- Closes the housing of a plug-in transceiver, earths it to its cage and returns the latch.
- Datum: stop plane, centre line, belly face (mm).
- Outside 13.55 x 8.55, rear at 47.5; the side opposite the belly stays largely open. The cage is 14 x 8.95 inside and must be touched on both sides near its mouth.
- Slides from the rear onto a tray 13.19 wide. The tray has a side window at 19.7–21.45 behind the stop, 5.45 below the belly and 1.6 high, and sloped posts at 35.1.
- The belly ends at 36.9, to free the card edge.
- A latch hook, 2.6 long and 2.6 wide, narrowing to 0.6 at its rear, rises through the belly from 2.55 behind the stop.
- Two lugs hold the axle of the wire bail that works the latch. They stand 3.9 to 6.5 ahead of the stop, 10.2 across and 0.6 above the belly, and are open at the top; the cover must close them.
- The latch lever needs a downward push of 0.5 to 3 N at 4.4 ahead and 1.0 above the belly, and rises there by 0.7.
- Fitted by hand, without tools. 200,000 a year.

The cover has to be thin, springy and conductive, so it is one piece of 301 spring strip, 0.15 thick, made in a progressive die. The main bends have an inside radius of 0.6, four thicknesses, so that hard strip does not crack.

It wraps the belly and sides and returns in two lips under the tray. Three fingers on each side, 1.6 wide, stand about 14.2 across and are squeezed by the 14 mm cage. A lance in each side snaps into the tray's window and stops the cover from sliding back. Two rear tabs lie on the sloped posts.

The latch spring is a tongue 5.2 wide that steps up from the belly. Slots beside its root lengthen it to 5.3 at the point of contact. The sheet round the root bends too, so I estimate only 2.3 N for the lift of 0.7, still to be tested. A tongue that lay level on the lever when free would give no push at rest, where 0.5 N is needed. So it slopes down from its step, and when free lies 0.18 lower at the point of contact. At 2.3 / 0.7 = 3.3 N/mm that gives 0.6 N at rest and 2.9 N at full lift, and 2.9 x 5.3 / 0.0195 = 788 MPa at the root, which full-hard 301 still stands. Only 0.15 to 0.21 keeps the push within 0.5 to 3 N, so the bend has to be set by measured force. The lift may add no more than 2.5 N: if the test shows a tongue stiffer than 2.5 / 0.7 = 3.6 N/mm, only 9% above my estimate, no bend meets both limits, and the slots must first be lengthened to soften it. Its head widens to 11.0, to close the bail's lugs. When free, the head's front edge is only 0.7 above the belly, so a fingertip has to lift it over the body's two claws, which stand 0.9 above the belly, as the cover slides on. The window for the hook tapers with the hook.

The model, in FreeCAD:

```python
"""Cover, belly up. x = 0 is the stop plane, y = 0 the centre line; the belly face lies at z = 11.2."""

import math

import FreeCAD as App
import Part
from FreeCAD import Vector

WIDTH, HEIGHT, LENGTH, BELLY_END = 13.55, 8.55, 47.5, 36.9
BELLY = 11.2
BACK = BELLY - HEIGHT
HOOK_X = 2.55
HOOK_L = 2.6
SHEET = 0.15
BEND_R = 4 * SHEET
WALL_Y = (WIDTH - SHEET) / 2
COVER_X, SLIT = 0.4, 0.3
LIP_Y = 5.0  # return lips under the body
SECTION = [(0, BELLY - SHEET / 2), (WALL_Y, BELLY - SHEET / 2), (WALL_Y, BACK + SHEET / 2), (LIP_Y, BACK + SHEET / 2)]
TAIL = [(LENGTH, 7.1, 0.4), (45.7, 7.1, 0.2), (45.7, 9.8, 0.5), (BELLY_END, 9.8, 0.2)]
SLOT_Z, SLOT_PITCH, SLOT_W, SLOT_END, FINGER_R = 9.5, 2.1, 0.5, 3.2, 0.4
SLOTS = [SLOT_Z - k * SLOT_PITCH for k in range(4)]
FINGER = [(SLOT_END, 0), (2.8, 0), (0.85, 0.35), (0.3, 0.2)]  # x, outward
LANCE_X, LANCE_END, LANCE_Z, LANCE_W = 19.7, 21.8, 5.75, 1.4
LANCE = [(LANCE_X, 0), (LANCE_X + 0.35, 0), (LANCE_END - 0.5, -0.65)]  # x, outward
TAB_X, TAB_W, TAB_Z, TAB_WINDOW_Y = 35.1, 1.2, 8.1, 5.9
TAB = [(TAB_Z, 0), (TAB_Z + 0.3, 0), (9.9, -0.4)]  # z, outward
TONGUE_Z, TONGUE_W, TONGUE_ROOT, TONGUE_R = 12.2, 5.2, 0.9, 1.5 * BEND_R
HEAD_X, HEAD_END, HEAD_W = -6.5, -3.2, 11.0
STEP_X, TOUCH_X, PRELOAD = -0.8, -4.4, 0.18  # the free tongue slopes from its step, to lie PRELOAD lower where it touches the lever
TONGUE = [(TONGUE_ROOT, BELLY - SHEET / 2), (-0.05, BELLY - SHEET / 2), (STEP_X, TONGUE_Z + SHEET / 2),
          (HEAD_X - 1, TONGUE_Z + SHEET / 2 - PRELOAD * (STEP_X - HEAD_X + 1) / (STEP_X - TOUCH_X))]  # HEAD trims its end
HEAD = [(HEAD_X, HEAD_W / 2, 1.1), (HEAD_END, HEAD_W / 2, 1.1), (HEAD_END, TONGUE_W / 2, 0.5), (TONGUE_ROOT, TONGUE_W / 2)]  # head and tongue from above
WINDOW = [(HOOK_X - 0.2, 1.5, 0.3), (3.4, 1.5, 1.0), (HOOK_X + HOOK_L + 0.1, 0.55, 0.3)]
PILOT_X, PILOT_D = 34.9, 1.5

XY = App.Rotation()
XZ = App.Rotation(Vector(1, 0, 0), 90)
YZ = App.Rotation(Vector(1, 1, 1), 120)
UP = Vector(0, 0, 2 * HEIGHT)


def both(half):
    """Half an outline, and its mirror image across the centre line."""
    return half + [(x, -y, *r) for x, y, *r in reversed(half)]


def outline(corners):
    """Face with the given corners (x, y), or (x, y, radius) where they are rounded."""
    points = [Vector(c[0], c[1], 0) for c in corners]
    turns = []
    for corner, last, point, following in zip(corners, points[-1:] + points, points, points[1:] + points[:1]):
        if len(corner) == 2:
            turns.append([point])
            continue
        r = corner[2]
        back = (last - point).normalize()
        ahead = (following - point).normalize()
        half = back.getAngle(ahead) / 2
        middle = point + (back + ahead).normalize() * (r / math.sin(half) - r)
        turns.append([point + back * (r / math.tan(half)), middle, point + ahead * (r / math.tan(half))])
    edges = []
    for turn, following in zip(turns, turns[1:] + turns[:1]):
        if len(turn) == 3:
            edges.append(Part.Arc(*turn).toShape())
        edges.append(Part.LineSegment(turn[-1], following[0]).toShape())
    return Part.Face(Part.Wire(edges))


def slot(x, y, length, width):
    """Face of a slot along x, with round ends."""
    r = width / 2
    x1, x2 = x - length / 2 + r, x + length / 2 - r
    a, b, c, d = Vector(x1, y - r, 0), Vector(x2, y - r, 0), Vector(x2, y + r, 0), Vector(x1, y + r, 0)
    return Part.Face(Part.Wire([
        Part.LineSegment(a, b).toShape(),
        Part.Arc(b, Vector(x2 + r, y, 0), c).toShape(),
        Part.LineSegment(c, d).toShape(),
        Part.Arc(d, Vector(x1 - r, y, 0), a).toShape(),
    ]))


def prism(face, plane, width):
    """Face that is laid on a plane, and extruded to both sides of it."""
    solid = face.extrude(Vector(0, 0, width))
    solid.Placement = plane * App.Placement(Vector(0, 0, -width / 2), App.Rotation())
    return solid


def strip(middle, plane, width, radius=BEND_R):
    """Sheet that is bent along a middle line, and extruded to both sides of its plane."""
    points = [Vector(x, y, 0) for x, y in middle]
    ways = [(b - a).normalize() for a, b in zip(points, points[1:])]
    left, right = [], []
    for point, before, after in zip(points, ways[:1] + ways, ways + ways[-1:]):
        across = Vector(0, 0, 1).cross(before + after) * (SHEET / 2 / (1 + before.dot(after)))
        bend = before.cross(after).z
        for side, sign in ((left, 1), (right, -1)):
            corner = point + across * sign
            if abs(bend) < 1e-6:
                side.append((corner.x, corner.y))
            else:
                side.append((corner.x, corner.y, radius if bend * sign > 0 else radius + SHEET))
    return prism(outline(left + right[::-1]), plane, width)


# One half: belly, side and lip, with the slots between the fingers and the windows of lance and tab
side_view = outline([
    (SLOT_END, BACK), (LENGTH, BACK), *TAIL, (BELLY_END, BELLY), (COVER_X, BELLY),
    (COVER_X, SLOT_Z + SLOT_W / 2), (SLOT_END - SLOT_W / 2, SLOT_Z + SLOT_W / 2),
    (SLOT_END - SLOT_W / 2, SLOTS[-1]), (SLOT_END, SLOTS[-1]),
])
side_view = side_view.cut([slot(SLOT_END / 2, z, SLOT_END, SLOT_W) for z in SLOTS])
side_view = side_view.cut(
    Part.makePlane(LANCE_END - LANCE_X, LANCE_W + 2 * SLIT, Vector(LANCE_X, LANCE_Z - LANCE_W / 2 - SLIT, 0))
)
cover = strip(SECTION, App.Placement(Vector((COVER_X + LENGTH) / 2, 0, 0), YZ), LENGTH - COVER_X)
cover = cover.common(prism(side_view, App.Placement(Vector(0, 0, 0), XZ), 2 * WIDTH))
cover = cover.cut(
    Part.makeBox(TAB_W + 2 * SLIT, WIDTH, HEIGHT, Vector(TAB_X - TAB_W / 2 - SLIT, TAB_WINDOW_Y, TAB_Z))
)

# Grounding fingers, the lance that snaps into the body, and the rear tab
finger = strip([(x, WALL_Y + out) for x, out in FINGER], App.Placement(Vector(0, 0, 0), XY), SLOT_PITCH - SLOT_W)
tip = min(finger.Faces, key=lambda face: face.CenterOfMass.x)
finger = finger.makeFillet(FINGER_R, [edge for edge in tip.Edges if edge.Length < 2 * SHEET])
for z in SLOTS[:-1]:
    cover = cover.fuse(finger.translated(Vector(0, 0, z - SLOT_PITCH / 2)))
cover = cover.fuse(strip([(x, WALL_Y + out) for x, out in LANCE], App.Placement(Vector(0, 0, LANCE_Z), XY), LANCE_W))
cover = cover.fuse(strip([(WALL_Y + out, z) for z, out in TAB], App.Placement(Vector(TAB_X, 0, 0), YZ), TAB_W))
cover = cover.fuse(cover.mirror(Vector(0, 0, 0), Vector(0, 1, 0))).removeSplitter()

# Window for the hook, pilot hole, and the tongue: the latch's leaf spring, whose head covers the bail's lugs
cover = cover.cut(outline(both(WINDOW)).extrude(UP))
cover = cover.cut(Part.makeCylinder(PILOT_D / 2, 2 * HEIGHT, Vector(PILOT_X, 0, 0)))
for s in (-1, 1):
    cover = cover.cut(slot(0, s * (TONGUE_W + SLIT) / 2, 2 * TONGUE_ROOT, SLIT).extrude(UP))
tongue = strip(TONGUE, App.Placement(Vector(0, 0, 0), XZ), WIDTH, TONGUE_R)
tongue = tongue.common(outline(both(HEAD)).extrude(UP))
cover = cover.fuse(tongue).removeSplitter()

result = cover
Part.show(result)
```
